Each joint drive on the left leg of a walking exoskeleton needs a housing over its motor and electronics: two a machine, 100 a year. From the joint's axis, x runs down the leg and z outward. The base plate lies between z = 2 and 8, 55 mm in radius round the axis and tapering to a half width of about 27 mm at x = 161; M3 screws come up through it at (66, ±35) and (124, ±27.5). The spinning motor is 90 mm across and ends at z = 50.9. Its fixed flange, 107 mm across, has its top at z = 11. A ring 94 mm across turns at z = -3 to 0 and must be out of reach of fingers. A 12 mm socket with a 23 mm square flange faces -y at (47, -57, 28). A release lever's 4 mm stem sticks out at z = 15.4, 114° round toward +y, and swings 18°. At the knee, a 3 mm cable leaves at the lower end. People lean on the housing with a flat hand, 300 N, and wipe it with disinfectant.

A hand on the roof must not reach the spinning motor, and there is little room for stiffness: with a 2.5 mm wall and the top at z = 56, the gap is 2.6 mm in the middle and little more than 1 mm at the motor's rim. So the roof is crowned, and six ribs carry it down to the motor's fixed flange at 50 mm radius and beyond. A beam crosses under it just past the motor. I expect it to hold 300 N, but that needs a test.

Ribs, posts and side openings in one shell would make a costly mould for 100 a year. I print it in PA12 powder and smooth it with vapour, which also closes the surface for wiping.

Round the drive the rim comes down to z = -3 and hides the turning ring from the side; toward the tail it rises to z = 1. Alone, it doesn't keep fingers off the ring: from inboard, 8.5 mm stay open between ring and rim, and more where the tail begins. The cover drops over the base plate, so it can't have a lip there. I have asked the base plate's designer for a fixed guard ring bonded under the plate, from z = 2 down to -3, 96 mm in bore and 110 mm outside, open only for 43 mm toward the tail, where the leg's own link, 42 mm wide, fills the gap. That leaves 1 mm round the turning ring, too little for a finger, and 0.5 mm inside my rim, so the cover still drops on. No drive may run without this guard. Four 8 mm posts take inserts for the M3 screws. The socket gets a boss with a 7 mm face, thick enough for its small screws. The lever has a slot 4.6 mm high, and a slot in the tail serves as vent and cable exit.

The part in FreeCAD (millimetres):

```python
"""Left cover."""

import math
import FreeCAD as App
import Part
from FreeCAD import Vector

DRUM_OUT = -3
COVER_R, COVER_RIM, COVER_TOP, COVER_CROWN, COVER_EDGE, COVER_WALL = 58, 1, 56, 700, 12, 2.5
TAIL_ROOT, TAIL_END, TAIL_CORNER, TAIL_BLEND = (20, 51), (164, 30), 14, 30
SKIRT_END = (56, 66)  # round the drum the rim comes down over the stop ring, and rises between these
BOSS_AT, BOSS_SIZE, BOSS_WALL = (47, 57, 28), (26, 28), 7  # the stimulator socket's face
FLANGE_SIZE = (23, 23)
FLANGE_EDGE = 3
CHASSIS_OUT = 8
CUP_FLANGE_T = 3
RELEASE_Z = 15.4
RELEASE_AT = -114
RELEASE_SWING = 18
RELEASE_STEM = (4, 20)
COVER_SCREWS = [(x, k * y) for x, y in ((66, 35), (124, 27.5)) for k in (-1, 1)]
COVER_RIBS, COVER_RIB_R = (52, 95, 150), 50  # the ribs stand on the motor cup's flange, at these angles to either side
COVER_BEAM_X, COVER_BEAM_FOOT = (47, 51), 35  # ribs and beam hold the roof off the rotor when someone leans on the cover
SOCKET_HOLE = 12.3
X = Vector(1, 0, 0)
Y = Vector(0, 1, 0)
Z = Vector(0, 0, 1)


def level(spots, z):
    return [(x, y, z) for x, y in spots]


def corners(size, inset=4):
    return [(i * (size[0] / 2 - inset), k * (size[1] / 2 - inset)) for i in (-1, 1) for k in (-1, 1)]


def rods(spots, way, d, length):
    return [Part.makeCylinder(d / 2, length, Vector(*p), way) for p in spots]


def block(x, y, z):
    return Part.makeBox(x[1] - x[0], y[1] - y[0], z[1] - z[0], Vector(x[0], y[0], z[0]))


def slot(a, b, width, start, end):
    """A slot between (y, z) centres a and b, cut along x from start to end."""
    a, b = Vector(start, *a), Vector(start, *b)
    cap = (b - a).normalize() * (width / 2)
    side = cap.cross(X)
    edges = [
        Part.LineSegment(a + side, b + side).toShape(),
        Part.Arc(b + side, b + cap, b - side).toShape(),
        Part.LineSegment(b - side, a - side).toShape(),
        Part.Arc(a - side, a - cap, a + side).toShape(),
    ]
    return Part.Face(Part.Wire(edges)).extrude(X * (end - start))


def rounded(length, width, radius, centre, start, end):
    """A block along y from start to end, rounded at its four long edges."""
    x, z = centre
    box = block((x - length / 2, x + length / 2), (start, end), (z - width / 2, z + width / 2))
    return box.makeFillet(radius, [e for e in box.Edges if e.BoundBox.YLength > 1])


def cover_outline(by=0):
    """The drum's circle blended into the tail, drawn `by` inside the cover's edge."""
    along = Vector(TAIL_END[0] - TAIL_ROOT[0], TAIL_END[1] - TAIL_ROOT[1], 0).normalize()
    out = Vector(-along.y, along.x, 0)
    side = out.dot(Vector(*TAIL_ROOT, 0))

    # centres of the blend and of the tail's corner
    reach, rise = COVER_R + TAIL_BLEND, side + TAIL_BLEND
    blend = out * rise + along * math.sqrt(reach**2 - rise**2)
    corner_x = TAIL_END[0] - TAIL_CORNER
    corner = Vector(corner_x, (side - TAIL_CORNER - out.x * corner_x) / out.y, 0)

    blend_r, corner_r = TAIL_BLEND + by, TAIL_CORNER - by
    upper = [
        blend * ((COVER_R - by) / reach),
        blend - (blend * (1 / reach) + out).normalize() * blend_r,
        blend - out * blend_r,
        corner + out * corner_r,
        corner + (out + X).normalize() * corner_r,
        corner + X * corner_r,
    ]
    lower = [Vector(p.x, -p.y, 0) for p in upper]
    edges = [
        Part.Arc(lower[0], lower[1], lower[2]).toShape(),
        Part.LineSegment(lower[2], lower[3]).toShape(),
        Part.Arc(lower[3], lower[4], lower[5]).toShape(),
        Part.LineSegment(lower[5], upper[5]).toShape(),
        Part.Arc(upper[5], upper[4], upper[3]).toShape(),
        Part.LineSegment(upper[3], upper[2]).toShape(),
        Part.Arc(upper[2], upper[1], upper[0]).toShape(),
        Part.Arc(upper[0], Vector(by - COVER_R, 0, 0), lower[0]).toShape(),
    ]
    return Part.Face(Part.Wire(edges))


def cover_body(by=0):
    """The cover's skin, or the room that lies `by` under it: a crowned roof that falls toward the tail."""
    start = DRUM_OUT - by
    skin = cover_outline(by).translated(Z * start).extrude(Z * (COVER_TOP + 1 - start))
    crown = Part.makeSphere(COVER_CROWN - by)
    crown.Placement = App.Placement(Vector(0, 0, COVER_TOP - COVER_CROWN), App.Rotation(X, 90))
    skin = skin.common(crown).Solids[0]
    roof = [f for f in skin.Faces if isinstance(f.Surface, Part.Sphere)][0]
    return skin.makeFillet(COVER_EDGE - by, roof.Edges)


def make_right_cover():
    x, y, z = BOSS_AT
    boss = rounded(*BOSS_SIZE, 4, (x, z), y - 18, y)
    boss = boss.makeFillet(1.5, [e for e in boss.Edges if e.CenterOfMass.y > y - 0.01])
    cover = cover_body().fuse(boss).removeSplitter()
    cover = cover.cut(cover_body(COVER_WALL))

    skirt = Part.makePolygon([
        Vector(SKIRT_END[0], -COVER_R, DRUM_OUT),
        Vector(SKIRT_END[1], -COVER_R, COVER_RIM),
        Vector(TAIL_END[0] + 1, -COVER_R, COVER_RIM),
        Vector(TAIL_END[0] + 1, -COVER_R, DRUM_OUT),
        Vector(SKIRT_END[0], -COVER_R, DRUM_OUT),
    ])
    cover = cover.cut(Part.Face(skirt).extrude(Y * (2 * COVER_R)))
    cover = cover.cut(rounded(*(s - 2 * COVER_WALL for s in BOSS_SIZE), 2, (x, z), y - 20, y - BOSS_WALL))
    holes = rods([BOSS_AT], -Y, SOCKET_HOLE, BOSS_WALL)
    holes += rods([(x + u, y, z + v) for u, v in corners(FLANGE_SIZE, FLANGE_EDGE)], -Y, 2, BOSS_WALL - 1.5)
    cover = cover.cut(holes)

    posts = rods(level(COVER_SCREWS, CHASSIS_OUT), Z, 8, COVER_TOP)
    foot = CHASSIS_OUT + CUP_FLANGE_T
    for angle in COVER_RIBS:
        for k in (-1, 1):
            rib = block((COVER_RIB_R, COVER_RIB_R + COVER_R), (-COVER_WALL / 2, COVER_WALL / 2), (foot, foot + COVER_TOP))
            posts.append(rib.rotated(Vector(0, 0, 0), Z, k * angle))
    beam = block(COVER_BEAM_X, (-COVER_R, COVER_R), (COVER_BEAM_FOOT, COVER_TOP))
    posts = beam.multiFuse(posts).common(cover_body(COVER_WALL / 2))
    cover = cover.fuse(posts).removeSplitter()

    cover = cover.cut(rods(level(COVER_SCREWS, CHASSIS_OUT), Z, 4, 8))
    cover = cover.cut(slot((0, 0), (0, CHASSIS_OUT + 6), 7, TAIL_END[0] - COVER_WALL - 1, TAIL_END[0] + 1))  # vent, and way out for the sole's cable
    half = COVER_R * math.sin(math.radians(RELEASE_SWING / 2)) - 0.3
    release = slot((-half, RELEASE_Z), (half, RELEASE_Z), RELEASE_STEM[0] + 0.6, COVER_R - 2 * COVER_WALL, COVER_R + 1)
    cover = cover.cut(release.rotated(Vector(0, 0, 0), Z, RELEASE_AT))
    return cover.removeSplitter()


def make_left_cover():
    return make_right_cover().mirror(Vector(0, 0, 0), Y)


result = make_left_cover()
Part.show(result)
```
